Paint enters a piston pump through this fitting, which joins a soft hose (12 mm bore, 16 outside, held by a clamp) to the pump and carries the inlet valve's hard seat ring. With the pump's face as datum, the port has an M20×1 thread 12 mm deep, then an 18 mm bore down to 25.3 mm, where a 15 × 1.8 O-ring must seal; the ring, 14.03 mm across, 5 long and 8 in bore, must have its face 25 mm deep. On each stroke 207 bar pushes the fitting outward over the 18 mm bore, 28 times a second. It meets water-borne and oil-based paint, water and white spirit. We need 30,000 a year.

Paint and water rule out plain steel, and the piece is round with a hexagon, so it is turned from 22 mm hexagon bar in 303 stainless.

The thrust is 20.7 MPa × 254 mm² = 5.3 kN. Eight millimetres of M20×1 thread carry it with about 22 MPa of shear. The hexagon seats on the pump's face, and the nose stops 0.3 mm short of the port's floor, which sets the valve seat's depth exactly.

The seat ring is pressed into a 14 mm pocket and backs on a shoulder, so pressure pushes it home. The O-ring groove starts 1.5 mm past the end of that pocket, where the bore is only 8 mm and the wall under the groove is 3.5 mm. Three barbs, 13 mm across, stretch the hose by a millimetre.

CAD program (CadQuery, mm):

```python
"""Inlet fitting. z = 0 is its nose, 25 mm inside the pump's face; z rises outward, to the hose."""

import math

import cadquery as cq

REAR = 53
INLET_NOSE = 28
INLET_BORE = 18
INLET_RING = 7.7
GROOVE_W = 2.5
GROOVE_DEPTH = 1.45
INLET_THREAD = (20, 1)
INLET_SEAT = (14, 8, 10.4, 5)
SUCTION = (16, 12)


def turn(*outline):
    """Revolves an outline of (diameter, z) corners, closed along the axis."""
    corners = [(0, outline[0][1]), *outline, (0, outline[-1][1])]
    half = cq.Workplane("XZ").polyline([(d / 2, z) for d, z in corners]).close()
    return half.revolve(360, (0, 0), (0, 1))


def threaded(thread, start, end, shoulder=None):
    """Corners of an outside thread from its chamfered start to its end, and of the relief before a shoulder."""
    d, root = thread[0], thread[0] - 1.4 * thread[1]
    ramp = 0.7 * thread[1] * (1 if end > start else -1)
    relief = [(root, end + ramp), (root, shoulder)] if shoulder is not None else []
    return [(root, start), (d, start + ramp), (d, end), *relief]


def grooved(bore_d, z):
    """Corners of an O-ring groove at z in a spigot that enters bore_d."""
    land, floor = bore_d - 0.1, bore_d - 2 * GROOVE_DEPTH
    return [(land, z - GROOVE_W / 2), (floor, z - GROOVE_W / 2), (floor, z + GROOVE_W / 2), (land, z + GROOVE_W / 2)]


def barbed(hose, start, length):
    """Corners of a tail with three barbs for a hose of that bore."""
    pitch = length / 4
    return [(hose + 0.2, start), *[p for k in (1, 2, 3) for p in ((hose + 0.2, start + k * pitch), (hose + 1, start + k * pitch + 0.5))], (hose - 0.8, start + length)]


def hexagon(flats, start, end):
    """Corners of a chamfered hexagon's envelope; flats() then gives it its sides."""
    return [(flats - 0.4, start), (flats * 1.2, start + flats / 15), (flats * 1.2, end - flats / 15), (flats - 0.4, end)]


def flats(across):
    return cq.Workplane("XY").polygon(6, across / math.cos(math.pi / 6)).extrude(100, both=True)


INLET_SHANK, INLET_HEX, INLET_TAIL = REAR - INLET_NOSE, 7, 20

tail = INLET_SHANK + INLET_HEX
part = (
    turn(
        (INLET_BORE - 1.1, 0),
        (INLET_BORE - 0.1, 1),
        *grooved(INLET_BORE, INLET_RING),
        (INLET_BORE - 0.1, INLET_SHANK - 10.5),
        *threaded(INLET_THREAD, INLET_SHANK - 10.5, INLET_SHANK - 2.5, INLET_SHANK)[1:],
        *hexagon(22, INLET_SHANK, tail),
        *barbed(SUCTION[1], tail, INLET_TAIL),
    )
    .intersect(flats(22))
    .faces("<Z")
    .workplane(origin=(0, 0, 0))
    .cboreHole(INLET_SEAT[1], INLET_SEAT[0], INLET_SEAT[3])
)

result = part
```
